- Closes the top of a drum-shaped robot shell and seats its load deck.
- Datum: drum axis, floor z 0, front −y, angles from the front.
- Shell below: rim at z 161.5, radius 140 outside and 137.2 inside, with a rib 1.7 mm wide at the rear that reaches 3 mm inward.
- Deck: disc 249 mm across, underside z 168.5, with a 46 mm wide notch behind y 106.5. M3 screws at radius 117: ±30° hold it to this part, ±150° pass through into posts.
- Six posts, 10 mm across, M3, tops at z 165.5: radius 117 at ±90° and ±150°, radius 76 at ±49°.
- Accessory screws may poke through the deck at (±39, −106) and (±62.5, 89).
- HDMI socket at y 118: mouth 16 x 7 mm, M3 ears 27 mm apart.
- Load: up to 100 N over one post.
- 200 needed yearly; no side slides.

The deck's load should go straight into the posts, with this part only clamped between. A 3 mm ledge reaches in to radius 110, and two lugs 14 mm wide run on to the front posts. On a post's end face, 100 N over about 54 mm² is 1.8 MPa, little for ABS.

Every recess opens up or down, so a plain two-plate mould makes it. That includes the socket's well, the four 6 mm notches for accessory screws and the holes for two heat-set inserts at ±30°.

A spigot 2 mm thick and 3 mm deep enters the shell with 0.2 mm of gap for cement. A notch with flared sides drops over the shell's rib and sets the angle. Screws into the side and front posts are countersunk, so the deck lies flat over them. The deck's recess leaves 0.5 mm all round.

The part in OpenSCAD (millimetres):

```openscad
// Top ring. The shoulder, with the ledge that carries the deck.

$fn = 96;
RING_FN = 360;
EPS = 0.01;

CLEAR = 3.4;  // M3 clearance hole
SUNK_HEAD = 6.72;  // ISO 10642, M3: across
INSERT_D = 4;
INSERT_HOLE_L = 6;
INSERT_BOSS_D = 8;
BODY_R = 140;
BODY_TOP = 170;
WALL = 3;
CORE_DRAFT = 0.6;
DRAFT = 1;
CORE_R = 136.7;  // inside the body at SLOT_Z, where it is narrowest; it widens by CORE_DRAFT from there
LAP_H = 3;
SPIGOT_PLAY = 0.2;
SHOULDER_R = 129;
SHOULDER_Z = 164;
SHOULDER_ROUND = 4;
RING_Z = 161.5;  // the top ring's joint
LEDGE_R = 110;
LEDGE_T = 3;
SPIGOT_T = 2;
LEDGE_NOTCH_W = 6;  // the notches let the payload's screws through
KEY_W = 1.7;
KEY_PLAY = 0.1;
KEY_LEAD = 0.5;
SLOT_Z = 112;
WELL_W = 34;
WELL_D = 14;
WELL_Y = 118;
WELL_DEPTH = 7;
DECK_R = 124.5;
DECK_T = 3;
DECK_PROUD = 1.5;
DECK_GAP = 0.5;
DECK_TOP = BODY_TOP + DECK_PROUD;
DECK_Z = DECK_TOP - DECK_T;
FIXING_R = 117;
INSERT_AZ = [30, -30];
SIDE_POST_AZ = [90, -90];
REAR_POST_AZ = [150, -150];
FRONT_POST_R = 76;  // two posts carry the deck's front, each under a lug of the ledge
FRONT_POST_AZ = [49, -49];
LUG_W = 14;
NOTCH_W = 46;
NOTCH_Y = 106.5;
DECK_PAIRS = [[64, -80], [39, -106], [20, -76], [38.5, -35.5], [62.5, 89], [6.5, 73]];  // M3 payload holes
DECK_HOLES = [for (p = DECK_PAIRS, side = [1, -1]) [side * p.x, p.y]];
HDMI_HOLE = [16, 7];
SOCKET_SCREW_X = 13.5;

function polar(azimuth, r) = [r * sin(azimuth), -r * cos(azimuth)];

// The body's inner radius at a height.
function wall_r(z) = CORE_R + abs(z - SLOT_Z) * tan(CORE_DRAFT);

FRONT_POSTS = [for (a = FRONT_POST_AZ) polar(a, FRONT_POST_R)];
SIDE_POSTS = [for (a = SIDE_POST_AZ) polar(a, FIXING_R)];
REAR_POSTS = [for (a = REAR_POST_AZ) polar(a, FIXING_R)];
POST_AT = concat(SIDE_POSTS, REAR_POSTS, FRONT_POSTS);
SHELL_SCREWS_AT = concat(SIDE_POSTS, FRONT_POSTS);

seat = DECK_R + DECK_GAP;
under = DECK_Z - LEDGE_T;
spigot = wall_r(RING_Z) - SPIGOT_PLAY;

// Radius and height of the top ring's underside, from the ledge out to the spigot that enters the body.
ring_underside = [
    [LEDGE_R, DECK_Z],
    [LEDGE_R + 0.05, under],
    [DECK_R, under],
    [DECK_R + 2, BODY_TOP - WALL],
    [SHOULDER_R - 0.5, BODY_TOP - WALL],
    [spigot - SPIGOT_T - 0.1, SHOULDER_Z - 1],
    [spigot - SPIGOT_T, RING_Z - LAP_H],
    [spigot - 0.5, RING_Z - LAP_H],
    [spigot - 0.05, RING_Z - LAP_H + 0.8],
    [spigot, RING_Z],
    [BODY_R, RING_Z]
];

function unit(v) = v / norm(v);

// The arc that rounds the convex corner p between a and b, counterclockwise.
function rounded(a, p, b, r, steps = 16) =
    let (
        u = unit(a - p),
        v = unit(b - p),
        half = acos(u * v) / 2,
        centre = p + unit(u + v) * r / sin(half),
        start = p + u * r / tan(half) - centre,
        from = atan2(start.y, start.x),
        turn = 180 - 2 * half
    )
    [for (i = [0 : steps]) centre + r * [cos(from + turn * i / steps), sin(from + turn * i / steps)]];

// Round-cornered block around the given centres, from z = 0 down, narrowing by DRAFT.
module drafted(centres, r, h, over = 0) {
    hull()
        for (p = centres)
            translate([p.x, p.y, -h])
                cylinder(h = h + over, r1 = r - h * tan(DRAFT), r2 = r + over * tan(DRAFT));
}

function corners(w, d, r) = [for (x = [-1, 1], y = [-1, 1]) [x * (w / 2 - r), y * (d / 2 - r)]];

module ring_section() {
    outer = [BODY_R - 0.05, SHOULDER_Z];
    top = [SHOULDER_R, BODY_TOP];
    polygon(concat(
        ring_underside,
        rounded([BODY_R, RING_Z], outer, top, SHOULDER_ROUND),
        rounded(outer, top, [seat, BODY_TOP], SHOULDER_ROUND),
        [[seat, BODY_TOP], [seat, DECK_Z]]
    ));
}

// The screen's plug well, the fixing holes and the notches under the deck's outer holes, all of which open upward.
module ring_hollows() {
    translate([0, WELL_Y, BODY_TOP])
        drafted(corners(WELL_W, WELL_D, 2), 2, WELL_DEPTH, EPS);
    translate([0, WELL_Y, BODY_TOP - WELL_DEPTH - WALL - EPS])
        linear_extrude(WALL + 2 * EPS) {
            square(HDMI_HOLE, center = true);
            for (x = [-SOCKET_SCREW_X, SOCKET_SCREW_X])
                translate([x, 0]) circle(d = CLEAR);
        }

    for (a = INSERT_AZ)
        translate([polar(a, FIXING_R).x, polar(a, FIXING_R).y, DECK_Z - INSERT_HOLE_L])
            cylinder(h = INSERT_HOLE_L + EPS, d = INSERT_D);
    for (p = POST_AT)
        translate([p.x, p.y, under - EPS])
            cylinder(h = LEDGE_T + 2 * EPS, d = CLEAR);

    sink = (SUNK_HEAD - CLEAR) / 2;
    for (p = SHELL_SCREWS_AT)
        translate([p.x, p.y, DECK_Z - sink])
            cylinder(h = sink + EPS, r1 = CLEAR / 2, r2 = SUNK_HEAD / 2 + EPS);

    translate([0, 0, under - EPS])
        linear_extrude(LEDGE_T + 2 * EPS)
            for (at = DECK_HOLES)
                if (norm(at) > LEDGE_R - LEDGE_NOTCH_W / 2)
                    hull() {
                        translate(at) circle(d = LEDGE_NOTCH_W);
                        translate(at - unit(at) * LEDGE_NOTCH_W) circle(d = LEDGE_NOTCH_W);
                    }
}

module key_slot() {
    half = KEY_W / 2 + KEY_PLAY;
    translate([0, BODY_R, RING_Z])
        rotate([90, 0, 0])
            linear_extrude(BODY_R - SHOULDER_R)
                polygon([
                    [half, 0],
                    [-half, 0],
                    [-half - KEY_LEAD, -LAP_H - EPS],
                    [half + KEY_LEAD, -LAP_H - EPS]
                ]);
}

difference() {
    union() {
        rotate_extrude($fn = RING_FN) ring_section();

        translate([-NOTCH_W / 2 + DECK_GAP, NOTCH_Y + DECK_GAP, BODY_TOP - WALL])
            cube([NOTCH_W - 2 * DECK_GAP, seat - NOTCH_Y - DECK_GAP + EPS, WALL]);

        translate([0, WELL_Y, BODY_TOP - WALL + 0.5])
            drafted(corners(WELL_W + 5, WELL_D + 5, 4.5), 4.5, WELL_DEPTH + 0.5);

        boss_h = INSERT_HOLE_L + 2 - LEDGE_T;
        for (a = INSERT_AZ)
            translate([polar(a, FIXING_R).x, polar(a, FIXING_R).y, under - boss_h])
                cylinder(h = boss_h + EPS, r1 = INSERT_BOSS_D / 2, r2 = INSERT_BOSS_D / 2 + 0.1);

        translate([0, 0, DECK_Z])
            for (a = FRONT_POST_AZ)
                drafted([polar(a, FRONT_POST_R), polar(a, FIXING_R)], LUG_W / 2, LEDGE_T);
    }
    ring_hollows();
    key_slot();
}
```
